Behind a robot's tool flange, a gear's flexible cup must drive the flange, and the flange's bearing must be held on it. One part should do both, clamped by the cup's own screws. Datum is the bearing's inner face, positive toward the tool.

- Cup: its bottom faces the part at −4. It is 2 mm thick, with a Ø9 bore and six M3 × 12 screws on Ø17, coming from the gear's side.
- Bearing: inner ring Ø25 bore and Ø32 outside; the fixed outer ring begins at Ø33.
- Tool flange: its steel end lies in the bearing's bore at +0.05, with a Ø10 centring hole 3 mm deep and six M3 threads on Ø17. Its shoulder bears on the inner ring's far face, at +8.

Peak torque is 12 N m. The 5 kg payload tilts the bearing with 6 N m. 400 per year.

Between cup and bearing there are 4 mm, so the part is a disc of that thickness, with a short nose on each side: Ø9 into the cup and Ø10 into the flange. Each stands out 2 mm and centres its neighbour.

The disc is Ø29.7. It overlaps the bearing's inner ring by 2.3 mm all round and stays clear of the fixed outer ring. Since the flange ends 0.05 mm short of the bearing's face, the screws press the disc on the ring first, and the ring is held without play.

Torque passes by friction. Six M3 screws in steel at 2 N m pull 3.3 kN each: 6 × 3,300 × 0.15 × 0.0085 = 25 N m, twice the peak. That pull needs a stiff disc at 4 mm, so it is C45, turned, drilled with six 3.4 mm holes and blackened.

The model, in CadQuery:

```python
"""Clamp disc. Heights are from the wrist's centre: the bearing's inner face, the brief's datum, is at z = 57.5, and +z points to the tool."""

import cadquery as cq

SLIP = 0.02
A6_CUP_LENGTH = 11
A6_CUP_BORE = 9
A6_CUP_BOSS_PCD = 17
A6_CUP_BOSS_SCREWS = 6
A6_SPLINE = 42.5
A6_BEARING = 57.5
A6_ROLLER_PITCH = 32.7
M3_CLEARANCE = 3.4
EDGE = 0.3  # the chamfer on small pieces
A6_BOSS = A6_SPLINE + A6_CUP_LENGTH

nose, pilot, rim = (A6_CUP_BORE - SLIP) / 2, (10 - SLIP) / 2, A6_ROLLER_PITCH / 2 - 1.5

# Disc
part = (
    cq.Workplane("XY", origin=(0, 0, A6_BOSS))
    .circle(rim)
    .extrude(A6_BEARING - A6_BOSS)
    .faces("<Z")
    .edges()
    .chamfer(EDGE)
)

# Flange screws
part = (
    part.faces(">Z")
    .workplane()
    .polarArray(A6_CUP_BOSS_PCD / 2, 22.5, 360, A6_CUP_BOSS_SCREWS)
    .hole(M3_CLEARANCE)
)

# Pilot
part = part.faces(">Z").workplane().circle(pilot).extrude(2).faces(">Z").edges().chamfer(EDGE)

# Nose
part = part.faces("<Z").workplane().circle(nose).extrude(2).faces("<Z").edges().chamfer(EDGE)

result = part
```
